Cover the electronics under a rover's deck. Datum: the middle of the deck's underside; y back, depths downward.

Slots for M6 nuts run lengthwise at x = ±30. The drive board covers x = ±60, y = -128 to 48. The battery and its holder cover x = ±58, y = 48 to 136, and go 26 mm deep, with cables crossing beneath. Leg brackets stand at x = ±70, the arm's mount ends at y = -170, and the deck ends at y = 200. On that end hangs the stop button's bracket, x = -83 to -37, down to 22 mm.

Cables leave 23 mm down: at both sides at y = 0 and 165, in front at x = 0 and ±48.5, and behind at x = 0. All go through slit 12 mm grommets for 1.5 mm sheet, and must be laid in with their plugs on. The rear wall holds a switch (cut-out 19.2 x 12.9, x = 38) and an 8 mm charging socket (x = -38), both 19 down.

The board needs air. Stones will hit it. Two a year.

The grommets set the sheet at 1.5 mm. 5052 bends at a 1.5 mm inside radius without cracking, and a laser and a brake need no tooling.

The tray is 130 wide, 5 mm clear of the leg brackets, and runs from y = -135 to 178. At 38 deep it leaves about 10 mm under the battery for the crossing cables. Six bends make it: two sides, two ends and two flanges. The 20 mm flanges lie against the deck, with four M6 screws in the slots, so it comes off without disturbing what hangs inside, once the leads of the switch and the charging socket are unplugged from the board.

Each of the eight grommet holes opens to the top edge through an 11 mm slot, so a cable drops in complete with its plug. The front flange is cut back at its ends for the outer two. Eighteen slots, 30 x 4, in the floor under the board let air in. The ends stop short of the sides, which leaves relief at the corners for bending.

The charging socket sits at x = -28, not at the brief's -38. There the stop button's bracket would stand 22 mm behind it, and a straight plug needs over 30. At x = -28 an 11 mm plug passes the bracket's edge with 3.5 mm to spare. The brief's figure must follow.

The model, in build123d:

```python
"""Tray. Origin: in the floor's underside, 38 below the deck's underside; z up. CABLE_Z counts from the deck's top, DECK_H above its underside."""

import math
from build123d import *

DECK_H = 40
INNER_SLOT = 30
CABLE_Z = -63
TRAY_W, TRAY_Y, TRAY_H, TRAY_T, TRAY_FLANGE = 130, (-135, 178), 38, 1.5, 20
TRAY_SCREWS = [(x, y) for y in (TRAY_Y[0] - 11, TRAY_Y[1] + 11) for x in (-INNER_SLOT, INNER_SLOT)]
SOCKET_X = 48.5
GROMMET_D, GROMMET_X, GROMMET_Y, GROMMET_Z = 12, (-SOCKET_X, 0, SOCKET_X), (0, 165), CABLE_Z + DECK_H + TRAY_H
GROMMET_NECK = 11  # each grommet is slit, and its hole open upward, so that cables are laid in with their plugs on
PANEL_Z, SWITCH_X, SWITCH_CUT, JACK_X = 19, 38, (19.2, 12.9), -28  # JACK: its plug passes beside the stop button's bracket
BOARD_Y = -40
X, Y, Z = Vector(1, 0, 0), Vector(0, 1, 0), Vector(0, 0, 1)
UP = (Align.CENTER, Align.CENTER, Align.MIN)
CUT = Mode.SUBTRACT


def block(xs, ys, zs, mode=Mode.ADD):
    with Locations((sum(xs) / 2, sum(ys) / 2, sum(zs) / 2)):
        Box(abs(xs[1] - xs[0]), abs(ys[1] - ys[0]), abs(zs[1] - zs[0]), mode=mode)


def rod(d, start, way, length, mode=Mode.ADD):
    with Locations(Plane(start, z_dir=way)):
        Cylinder(d / 2, length, align=UP, mode=mode)


TRAY_R = TRAY_T  # inner radius of its bends
TRAY_FLAT = (TRAY_W / 2 - TRAY_T - TRAY_R, TRAY_Y[0] + TRAY_T + TRAY_R, TRAY_Y[1] - TRAY_T - TRAY_R)  # where the floor's bends begin
TRAY_RELIEF, TRAY_SIDE_H, TRAY_EAR_H = 1.5, TRAY_H - 0.5, TRAY_H - 5
FLOOR_VENTS = [(x, BOARD_Y + y) for x in range(-40, 41, 16) for y in (-50, 0, 50)]
VENT = (30, 4)
JACK_HOLE = 8.2

t, (front, rear), (flat, first, last) = TRAY_T, TRAY_Y, TRAY_FLAT
with BuildPart() as tray:
    with BuildSketch(Plane.XZ.offset(-first - TRAY_RELIEF)) as sides:
        for inset, radius, mode in ((0, TRAY_R + t, Mode.ADD), (t, TRAY_R, CUT)):
            with Locations((0, TRAY_H)):
                RectangleRounded(TRAY_W - 2 * inset, 2 * (TRAY_H - inset), radius, mode=mode)
        with Locations((0, TRAY_H + TRAY_SIDE_H)):
            Rectangle(2 * TRAY_W, 2 * TRAY_H, mode=CUT)
    extrude(amount=first - last + 2 * TRAY_RELIEF)
    with BuildSketch(Plane.YZ) as ends:
        low = [(front - TRAY_FLANGE, TRAY_H - t), (front, TRAY_H - t), (front, 0), (rear, 0), (rear, TRAY_H - t), (rear + TRAY_FLANGE, TRAY_H - t)]
        high = [(front - TRAY_FLANGE, TRAY_H), (front + t, TRAY_H), (front + t, t), (rear - t, t), (rear - t, TRAY_H), (rear + TRAY_FLANGE, TRAY_H)]
        Polygon(*low, *high[::-1], align=None)
        for points, radius in (([low[1], low[4], high[2], high[3]], TRAY_R), ([low[2], low[3], high[1], high[4]], TRAY_R + t)):
            fillet([v for v in ends.vertices() if any(math.dist((v.X, v.Y), p) < 0.01 for p in points)], radius)
    extrude(amount=flat - TRAY_RELIEF, both=True)
    with BuildSketch():
        with Locations(*FLOOR_VENTS):
            SlotOverall(*VENT, rotation=90)
    extrude(amount=t, mode=CUT)
    for x, y in TRAY_SCREWS:
        rod(6.6, (x, y, TRAY_H), -Z, t, CUT)
    for y in GROMMET_Y:
        rod(GROMMET_D, (-TRAY_W, y, GROMMET_Z), X, 2 * TRAY_W, CUT)
        block((-TRAY_W, TRAY_W), (y - GROMMET_NECK / 2, y + GROMMET_NECK / 2), (GROMMET_Z, TRAY_H), CUT)
    for x in GROMMET_X:
        rod(GROMMET_D, (x, front, GROMMET_Z), Y, t, CUT)
        block((x - GROMMET_NECK / 2, x + GROMMET_NECK / 2), (front - TRAY_FLANGE, first), (GROMMET_Z, TRAY_H), CUT)
    rod(GROMMET_D, (0, rear, GROMMET_Z), -Y, t, CUT)  # for the stop button's leads
    block((-GROMMET_NECK / 2, GROMMET_NECK / 2), (last, rear + TRAY_FLANGE), (GROMMET_Z, TRAY_H), CUT)
    for side in (-1, 1):  # the front flange ends at the outer grommets
        block((side * SOCKET_X, side * flat), (front - TRAY_FLANGE, first), (TRAY_EAR_H, TRAY_H), CUT)
    rod(JACK_HOLE, (JACK_X, rear, PANEL_Z), -Y, t, CUT)
    with Locations((SWITCH_X, rear, PANEL_Z)):
        Box(SWITCH_CUT[0], 2 * t, SWITCH_CUT[1], mode=CUT)

result = tray.part
```
